A press brake's right-hand cylinder barrel lets a 160 mm piston press down with 503 kN at 250 bar, up to 385 mm above the lower face; 300 a year. In millimetres, heights from that face, the rest from the bore axis: behind, at 105, a flange with a slot 15.5 deep from 165 to 265 has M20 screws at ±75, heights 75, 135, 295, 355; below, a 180x60 gland has M16 at ±82, ±82; on top, at 455, a gear housing has M10 at (±75, -18), (±52, 56). A screw's 100 stem passes the head, its 124 collar pulling 503 kN down at 417 under a ring threaded 130x2, from 437 to 454, which an M8 set screw locks from the front; on the left face a filling valve has a 32 port at 362 and M12 at ±36, heights 338, 398, and G1/2 and, 45 forward, G1/4 fittings sit at 80; a hood in front has M10 at ±75, heights 60, 410.

With neighbours on five sides, a round tube would need welded pads near a honed bore. I mill the barrel from a C45 block, 210 x 225 x 455 mm, then bore and hone it. Beside the bore the wall is 25 mm, which counts as a thick tube: 25 x (105² + 80²) / (105² - 80²) = 94 N/mm2 at the bore. The M12 holes end 7 mm from it, to be tested.

The screws shouldn't carry the thrust, so a tongue 15 mm deep stands in the flange's slot and bears upward over the full width: 503,000 / (210 x 15) = 160 N/mm2.

The head holds the stem's seal in a 110 mm groove and carries the collar on a ledge; between 102 and 122 mm diameter that makes 143 N/mm2. 

At the bottom, the gland's seat is followed by a relief of 166 mm, into which both lower ports open, so no port edge can cut the piston's seal. A 15 degree cone leads the seal on into the bore.

The model, in CadQuery:

```python
"""Right barrel, from the bore's axis and the lower face.

The flange behind it lies at -y, on the face that is named "front" here, and the hood at +y, on "back".
Heights over 1800 are the machine's, in which the lower face lies at BARREL_Z.
"""

import cadquery as cq

SIDES = (-1, 1)
PITCH = {3: 0.5, 4: 0.7, 5: 0.8, 6: 1, 8: 1.25, 10: 1.5, 12: 1.75, 16: 2, 20: 2.5, 24: 3}
G14 = 13.16
G12 = 20.96
PIPE_CORE = {G14: 11.8, G12: 19.05}
BORE = 160
BARREL, BARREL_Z, BARREL_H, BARREL_CHAMFER, BORE_H = 210, 1810, 455, 10, 385
CYL_BOLTS = [(s * 75, z) for s in SIDES for z in (75, 135, 295, 355)]
TONGUE_Z, TONGUE_T, TONGUE_PLAY = (165, 265), 15, 0.05  # takes the thrust
GLAND_SEAT = 180
GLAND_IN = 60
GLAND_BOLTS = [(a * 82, b * 82) for a in SIDES for b in SIDES]
UPPER_PORT, LOWER_PORT = 362, 80
PORT_RELIEF_D, PORT_RELIEF_Z, BORE_START = 166, 90, 101  # the lower ports open into this relief, which the piston's seal passes untouched; 15 degrees lead on into the honed bore
ROD_RELIEF_Y = 45
STEM_SEAL_Z = 395
STEM_SEAL_D = 110
STEM_D = 100
COLLAR_D, COLLAR_H, COLLAR_SUNK = 124, 20, 38  # the screw's collar lies in the barrel's head
RING_THREAD = 130
RING_H = 17
RING_Z, RING_RUN_OUT = COLLAR_H - COLLAR_SUNK, (13, 18)
WORM_LUGS = (75, -18), (52, 56)
WORM_BOX_BOLTS = [(s * x, y) for s in SIDES for x, y in WORM_LUGS]
PREFILL_BOLTS = [(s * 36, z) for s in SIDES for z in (2148, 2208)]
PILOT_D = 6
HOOD_BAR_Z = (1870, 2220)


def on(body, plane, points):
    """Points on one of the body's outer faces, ready for holes."""
    return body.copyWorkplane(plane).pushPoints(points)


def tap(body, plane, points, d, depth):
    """Blind tapped holes; the core hole goes three pitches further."""
    return on(body, plane, points).cboreHole(round(d - PITCH[d], 1), d, depth, depth + 3 * PITCH[d])


def oil_port(body, plane, point, thread, d, depth):
    """ISO 1179, with the drilling behind it."""
    body = on(body, plane, [point]).cboreHole(PIPE_CORE[thread], thread, 13, 16)
    return on(body, plane, [point]).hole(d, depth)


half = BARREL / 2
stem, seal, ledge = STEM_D / 2, STEM_SEAL_D / 2, BARREL_H - COLLAR_SUNK
crest, (low, high) = RING_THREAD / 2, (ledge + z for z in RING_RUN_OUT)
collar, corner = COLLAR_D / 2 + 1, 1.2

# The outer faces, each with its normal outwards
front = cq.Workplane("XZ", origin=(0, -half, 0))  # points (x, z)
back = cq.Workplane("ZX", origin=(0, half, 0))  # points (z, x)
left = cq.Workplane("ZY", origin=(-half, 0, 0))  # points (z, y)
bottom = cq.Workplane("YX")  # points (y, x)
top = cq.Workplane("XY", origin=(0, 0, BARREL_H))  # points (x, y)

body = (
    cq.Workplane("XY")
    .box(BARREL, BARREL, BARREL_H, centered=(True, True, False))
    .edges("|Z and >Y")
    .chamfer(BARREL_CHAMFER)
)

tongue = (
    cq.Workplane("XY")
    .box(BARREL, TONGUE_T, TONGUE_Z[1] - TONGUE_Z[0] - TONGUE_PLAY, centered=(True, False, False))
    .translate((0, -half - TONGUE_T, TONGUE_Z[0] + TONGUE_PLAY))
)

bore = (
    cq.Workplane("XZ")
    .polyline([
        (0, 0), (GLAND_SEAT / 2 + 1.5, 0), (GLAND_SEAT / 2, 5), (GLAND_SEAT / 2, GLAND_IN + 0.5),
        (PORT_RELIEF_D / 2, GLAND_IN + 0.5), (PORT_RELIEF_D / 2, PORT_RELIEF_Z), (BORE / 2, BORE_START),
        (BORE / 2, BORE_H), (stem, BORE_H), (stem, STEM_SEAL_Z), (seal, STEM_SEAL_Z),
        (seal, STEM_SEAL_Z + 8), (stem, STEM_SEAL_Z + 8), (stem, ledge - 3), (stem + 1, ledge),
        (collar - corner, ledge),
    ])
    .tangentArcPoint((corner, corner))
    .polyline([
        (collar, low), (crest + 0.5, low), (crest + 0.5, high), (crest, high),
        (crest, BARREL_H), (0, BARREL_H),
    ], includeCurrent=True)
    .close()
    .revolve(360, (0, 0, 0), (0, 1, 0))
)

body = body.union(tongue).cut(bore)

body = tap(body, front, CYL_BOLTS, 20, 35)
body = tap(body, bottom, GLAND_BOLTS, 16, 28)
body = tap(body, top, WORM_BOX_BOLTS, 10, 26)
body = on(body, back, [(BARREL_H + RING_Z + RING_H / 2, 0)]).cboreHole(8, 9, 22, half - RING_THREAD / 2 + 1)  # a set screw locks the collar ring
body = tap(body, back, [(z - BARREL_Z, a * 75) for a in SIDES for z in HOOD_BAR_Z], 10, 16)
body = tap(body, left, [(z - BARREL_Z, y) for y, z in PREFILL_BOLTS], 12, 18)
body = on(body, left, [(UPPER_PORT, 0)]).hole(32, 40)
body = oil_port(body, left, (LOWER_PORT, 0), G12, 13, 40)
body = oil_port(body, left, (LOWER_PORT, ROD_RELIEF_Y), G14, PILOT_D, 40)

result = body
```
